Between a small gearmotor and the worm it drives, something has to hold both in one bore of 10.2 mm. That is this part. Put x=0 at the face where the worm's thrust bearing rests, x toward the motor. The bearing is 4 x 9 x 4 mm and lies on the negative side. The worm's hardened nose, 3.97 mm across, passes through and ends at x=3.1; it needs a running bearing here. The motor is 10 mm across. Its shoulder is at x=6.4, and from there an M9 x 0.5 nose, 3 mm long, points toward the worm. Thrust of up to 375 N comes from the worm toward the motor and must go into the housing, since the gearhead is not built for it. We want motor and worm put together on the bench and slid into the housing as one. Two a hand, 800 a year.

Phosphor bronze lets one turned piece be both the bracket and the worm's bearing. A wall 2.6 mm thick has a 4 mm bore in which the worm's nose runs. Its front face takes the thrust bearing, centred by a lip 0.5 mm high. Behind the wall, an M9 x 0.5 thread 3.8 mm deep takes the motor's nose, so motor and worm share one axis.

The outside is 10.17 mm, a sliding fit in the bore, and the piece is 6.9 mm long. The worm's thrust must not reach the gearhead. Two M1.6 screws therefore enter the 2.6 mm wall from opposite sides of the housing. Each takes 188 N in shear, or about 150 MPa on its 1.27 mm². With those two screws out, and in the thumb the end joint's plug as well, motor, mount, bearing and worm come away together.

CAD program (CadQuery, mm):

```python
"""Motor mount. Screwed onto the motor on the bench; it carries the worm's nose and thrust bearing, and two screws hold it in the bore.
Here x=0 is the middle of the worm; the brief's x=0, the face under the thrust bearing, lies at MOUNT_X = 9.8."""

import cadquery as cq

MOTOR_D = 10
MOTOR_NOSE = 3
MOTOR_NOSE_D = 9
F4_9M = (4, 9, 4)
RUNNING = 0.03
WORM_SEAT = 5.8
WORM_BORE = MOTOR_D + 0.2
MOUNT_WALL, MOUNT_LIP, MOUNT_SCREW_D, THREAD_OVER = 2.6, 0.5, 1.6, 0.8
MOUNT_X = WORM_SEAT + F4_9M[2]
MOUNT_SCREW_X, WORM_NOSE = MOUNT_X + MOUNT_WALL / 2, MOUNT_X + MOUNT_WALL + THREAD_OVER
PLUG_D = WORM_BORE - RUNNING


def mount_profile():
    r, start, end, floor = PLUG_D / 2, MOUNT_X - MOUNT_LIP, WORM_NOSE + MOTOR_NOSE, MOUNT_X + MOUNT_WALL
    return [(end, r), (start + 0.2, r), (start, r - 0.2), (start, F4_9M[1] / 2 + 0.05), (MOUNT_X, F4_9M[1] / 2 + 0.05), (MOUNT_X, F4_9M[0] / 2),
            (floor, F4_9M[0] / 2), (floor, MOTOR_NOSE_D / 2), (end, MOTOR_NOSE_D / 2)]


screw_holes = cq.Workplane("XZ").center(MOUNT_SCREW_X, 0).circle(MOUNT_SCREW_D / 2).extrude(PLUG_D, both=True)

result = (
    cq.Workplane("XY")
    .polyline(mount_profile())
    .close()
    .revolve(360, (0, 0, 0), (1, 0, 0))
    .cut(screw_holes)
)
```
